Two pumps on a spraying drone feed eight arm hoses. Design the part that divides the flow, 200 a year. Each pump serves its own four arms at up to 4.5 bar and 3.8 L/min, and the two circuits must never mix.

It hangs on the back of an upright plate. Measure from the middle of that face, 9 mm below the plate's top edge. The plate has M4 clearance holes 24 mm to either side and 4 mm below this point. The pumps' tops lie 14 mm below it. Pump hoses arrive from behind on M12 fittings, 15 mm across, with a thread 8 mm long. Arm hoses leave to left and right on M6 fittings, 10 mm across, thread 6 mm long. All seal by an O-ring under the shoulder.

An air purge valve, 32 mm across, sits on top. It opens one 3 mm port for each circuit, 8 mm to either side and 22.5 mm back, and has M3 screws 6 and 28 mm back. The liquid is pesticide or fertiliser.

Straight drillings from five faces make this a block, and 200 a year don't pay for a casting. I mill it from 6061 plate, 120 x 34 x 22 mm, drill and tap it in a jig, and anodise it.

Each end has four M6 outlets in a square of 11 mm pitch, which leaves 1 mm between the 10 mm fittings. Behind the threads run 5 mm bores. An M12 inlet in the rear face, 42 mm from the middle, is drilled 26 mm deep and cuts all four.

On each side the upper rear bore runs on toward the middle, 55 mm deep from the end face, and meets a 3 mm hole that goes down 5.5 mm from the purge valve to its axis. The two bores stop 10 mm apart, and that solid metal parts the circuits. The M3 threads are 4 mm clear.

It has to be an upper bore, because air rises: a purge from the lower ones, 11 mm further down, would leave the upper bores their air. The upper front bore joins the rear one only through the inlet drilling, whose top lies 2.9 mm below the bore's. So about 0.25 mL of air stays there on each side when the valve opens, and has to leave through that arm's hose with the spray.

Two M4 threads, 10 mm deep, take the plate's screws and end well short of the liquid. Two M3 threads hold the valve. At 22 mm high, the block clears the pumps by 3 mm.

The part in FreeCAD (millimetres):

```python
"""Manifold. The origin is the middle of the block, 17 mm behind the point that the brief measures from; x runs across, y back and z up."""

import FreeCAD as App
import Part
from FreeCAD import Vector

PITCH = {3: 0.5, 4: 0.7, 5: 0.8, 6: 1, 8: 1.25, 12: 1.75}
MANIFOLD_L = 120
MANIFOLD_W = 34
MANIFOLD_H = 22
MANIFOLD_PORTS = [(sy * 5.5, sz * 5.5) for sy in (1, -1) for sz in (1, -1)]
MANIFOLD_INLET_X, MANIFOLD_SCREW_X, MANIFOLD_SCREW_Z, MANIFOLD_TAP = 42, 24, -4, 10
PURGE_X = 8
PURGE_D = 3
PURGE_SCREWS = [(0, 11), (0, -11)]
PURGE_TAP = 7
UP = Vector(0, 0, 1)


def drilled(part, origin, way, d, depth):
    """The part with a hole that runs down from origin, where way is up."""
    return part.cut(Part.makeCylinder(d / 2, depth, origin, -way))


def tapped(part, origin, way, d, depth):
    """The part with a blind coarse thread that runs down from origin, drilled three pitches deeper."""
    part = drilled(part, origin, way, d, depth)
    return drilled(part, origin, way, core_d(d), depth + 3 * PITCH[d])


def core_d(d):
    return round(d - PITCH[d] + 0.01, 1)


OUTLET_DEPTH, BLEED_DEPTH, INLET_DEPTH = 27, MANIFOLD_L / 2 - PURGE_X + PURGE_D, 26
PORT_THREAD = {6: 6, 12: 8}  # length of the fittings' threads; each seals by the O-ring under its shoulder
PORT_TAP = {d: length + 1.5 for d, length in PORT_THREAD.items()}
BLEED = MANIFOLD_PORTS[0]  # on each side this upper outlet, where air gathers, runs on to its own seat of the purge valve; 10 of metal part the two circuits
PURGE_PORTS = [(s * PURGE_X, BLEED[0]) for s in (1, -1)]

# each half feeds four arms
block = Part.makeBox(MANIFOLD_L, MANIFOLD_W, MANIFOLD_H, Vector(-MANIFOLD_L / 2, -MANIFOLD_W / 2, -MANIFOLD_H / 2))
block = block.makeFillet(2, [e for e in block.Edges if abs(e.Length - MANIFOLD_H) < 1e-6])
for s in (1, -1):
    for port in MANIFOLD_PORTS:
        origin, way = Vector(s * MANIFOLD_L / 2, *port), Vector(s, 0, 0)
        block = drilled(block, origin, way, 6, PORT_TAP[6])
        block = drilled(block, origin, way, 5, BLEED_DEPTH if port == BLEED else OUTLET_DEPTH)
    origin, way = Vector(s * MANIFOLD_INLET_X, MANIFOLD_W / 2, 0), Vector(0, 1, 0)
    block = drilled(block, origin, way, 12, PORT_TAP[12])
    block = drilled(block, origin, way, core_d(12), INLET_DEPTH)
    origin, way = Vector(s * MANIFOLD_SCREW_X, -MANIFOLD_W / 2, MANIFOLD_SCREW_Z), Vector(0, -1, 0)
    block = tapped(block, origin, way, 4, MANIFOLD_TAP)
for p in PURGE_PORTS:
    block = drilled(block, Vector(*p, MANIFOLD_H / 2), UP, PURGE_D, MANIFOLD_H / 2 - BLEED[1])
for p in PURGE_SCREWS:
    block = tapped(block, Vector(*p, MANIFOLD_H / 2), UP, 3, PURGE_TAP)

result = block
Part.show(result)
```
